This is the spinning outer housing of a drone's motor. It carries the magnets round a fixed stator and drives the propeller.

Heights are from the motor's foot, on the shaft's axis.

- Magnet ring: 57.95 mm outside, 60 g, bonded in from 10 to 30 mm.
- Fixed base: 58 mm across, up to 7 mm.
- Fixed windings: up to 31 mm high, within 25 mm of the axis.
- Shaft: 6.03 mm thick from 38 mm up, with a flat at 47.5 mm for a set screw.
- Propeller: seat at 52 mm, four M3 screws on a 20 mm circle, reaching 5 mm in.
- Peak 1.5 N m, 49 N of lift, 4,500 rpm.
- The windings need cooling air.
- Low weight, true running; not over 64 mm across.
- Outdoors; 1,200 a year.

True running comes from cutting the magnet bore and shaft bore on a lathe in one chucking, both from the open end, so I turn the bell from 6061-T6 and mill the holes afterwards.

The rim is 60 mm outside and 58 mm inside. Its 1 mm wall is enough: at 471 rad/s the 60 g ring pulls outward with about 370 N in all, a hoop tension of 59 N, or 3 MPa over 20 mm of height. A ledge at 30 mm sets the ring's place. The rim starts at 8 mm, 1 mm above the fixed base.

A sloping roof rises from the rim to a 28 mm hub and stays about 4 mm or more above the windings. Six 9 mm holes through it let air out.

The hub gives the shaft 14 mm of 6 mm bore, a press fit, and an M3 cross hole at 47.5 mm meets the flat. Its top is the propeller's seat, with four M3 threads 7 mm deep for screws that reach 5 mm.

CAD program (CadQuery, mm):

```python
"""Motor bell."""

from math import cos, radians, sin, tan
import cadquery as cq

M3 = 3
M3_PITCH = 0.5
TAP_DEPTH = 7.5
EDGE = 0.5  # lead-in chamfer
SHAFT_D = 6
STATOR_Z = 12
STATOR_H = 16
BELL_D, BELL_BORE, BELL_FROM, BELL_SHOULDER = 60, 58, 8, 35
RING_H = 20
RING_TOP = STATOR_Z + (STATOR_H + RING_H) / 2
BELL_ROOF, BELL_NECK, HUB_D, HUB_TOP = 38, 43, 28, 52
BELL_VENT, BELL_VENT_R, BELL_VENTS = 9, 21, 6
BELL_SEAM_Z, BELL_SEAM_W, BELL_SEAM_DEPTH = 31, 1, 0.4
GRUB_Z = 47.5
PROP_CIRCLE = 20


def polar(r, degrees):
    return r * cos(radians(degrees)), r * sin(radians(degrees))


def ring(circle, count, start=0):
    return [polar(circle / 2, start + 360 * k / count) for k in range(count)]


def turned(points):
    """A half section (radius, z) revolved about Z."""
    return cq.Workplane("XZ").polyline(points).close().revolve(360, (0, 0, 0), (0, 1, 0))


def tapped(d=M3, pitch=M3_PITCH, depth=TAP_DEPTH):
    """A tapped hole with its drill's point, down from the origin."""
    drill = (d - pitch) / 2
    bottom = depth + 3 * pitch
    return turned([(0, 0), (d / 2, 0), (d / 2, -depth), (drill, -depth),
                   (drill, -bottom), (0, -bottom - drill * tan(radians(20)))])


PROP_HOLES = ring(PROP_CIRCLE, 4, 45)

r, bore, hub, shaft = BELL_D / 2, BELL_BORE / 2, HUB_D / 2, SHAFT_D / 2

# balanced with its magnets and shaft
bell = turned([(bore + 0.3, BELL_FROM), (r, BELL_FROM), (r, BELL_SHOULDER), (r - 2, BELL_SHOULDER + 2), (hub + 4, BELL_NECK), (hub, BELL_NECK),
               (hub, HUB_TOP - EDGE), (hub - EDGE, HUB_TOP), (shaft, HUB_TOP), (shaft, BELL_ROOF), (hub + 6, BELL_ROOF),
               (bore - 1.5, BELL_SHOULDER - 1), (bore - 1.5, RING_TOP), (bore, RING_TOP), (bore, BELL_FROM + 0.3)])

# a shallow groove round the outside; roof and rim are one piece
bell = bell.cut(
    cq.Workplane(origin=(0, 0, BELL_SEAM_Z))
    .circle(r + BELL_SEAM_DEPTH)
    .circle(r - BELL_SEAM_DEPTH)
    .extrude(BELL_SEAM_W)
)

bell = bell.cut(
    cq.Workplane(origin=(0, 0, BELL_FROM))
    .polarArray(BELL_VENT_R, 30, 360, BELL_VENTS)
    .circle(BELL_VENT / 2)
    .extrude(HUB_TOP)
)

for x, y in PROP_HOLES:
    bell = bell.cut(tapped(depth=TAP_DEPTH - 0.5).translate((x, y, HUB_TOP)))

bell = bell.cut(cq.Workplane("YZ", origin=(0, 0, GRUB_Z)).circle(M3 / 2).extrude(hub))

result = bell
```
